- The pivot between a gripper finger and the two arms, one above and one below, that carry it. At one of the four pivots a flanged lock nut takes the place of the lower arm.
- Datum: top face of the lower arm. The upper arm's underside is 8.65 mm above it.
- Finger: two aluminium plates of 3 mm, one on the other, with reamed holes of 5 mm. It must swing freely even if both plates are on the thick side: allow 0.5 mm of end play.
- An M3 screw comes down through the upper arm, and a lock nut below the lower arm pulls everything tight.
- While the lower arm is being fitted, the pivot must already hold to the upper one.
- Load: 25 N radial, about 60 degrees of swing, dry.
- Yearly need: 8,000.

The nut's pull must not reach the finger, so the bush takes it. It is 8.65 mm long and spaces the two arms. The finger turns on a journal 6.5 mm long, which is two plates plus the 0.5 mm of play. Above that, a shoulder of 7 mm diameter and 2.15 mm length keeps the finger down.

The journal is 4.97 mm in diameter in a 5 mm reamed hole, so the jaw has little shake. Brass runs dry against aluminium at this load: 25 / (4.97 x 6) = 0.8 N/mm². It is turned from C360 bar and nickel plated.

The bore is tapped M3 all the way. The screw therefore fixes the bush to the upper arm first, and the finger and lower arm can follow without anything falling apart. A 0.3 mm chamfer at the lower end helps the finger on.

The part in CadQuery (millimetres):

```python
"""Finger bush."""

import cadquery as cq

plate_t = 3
m3 = 3
lead_in = 0.3
end_play = 0.15  # between the lower arm and the gripper's palm, a plate level with the finger's lower one
bush_hole_d = 5
bush_play = 0.03
bush_shoulder_d = 7
bush_d = bush_hole_d - bush_play
finger_end_play = 0.5  # in all: a finger is two plates, and both may be thick
crank_z = 7  # underside of the upper arm, from the middle of the palm's thickness
low_link_z = -plate_t / 2 - end_play - plate_t
bush_l = crank_z - low_link_z - plate_t
finger_journal_l = 2 * plate_t + finger_end_play
journal_l = finger_journal_l

result = (
    cq.Workplane("XY")
    .circle(bush_d / 2)
    .extrude(journal_l)
    .faces("<Z")
    .edges()
    .chamfer(lead_in)
    .faces(">Z")
    .workplane()
    .circle(bush_shoulder_d / 2)
    .extrude(bush_l - journal_l)
    .faces(">Z")
    .workplane()
    .hole(m3)
)
```
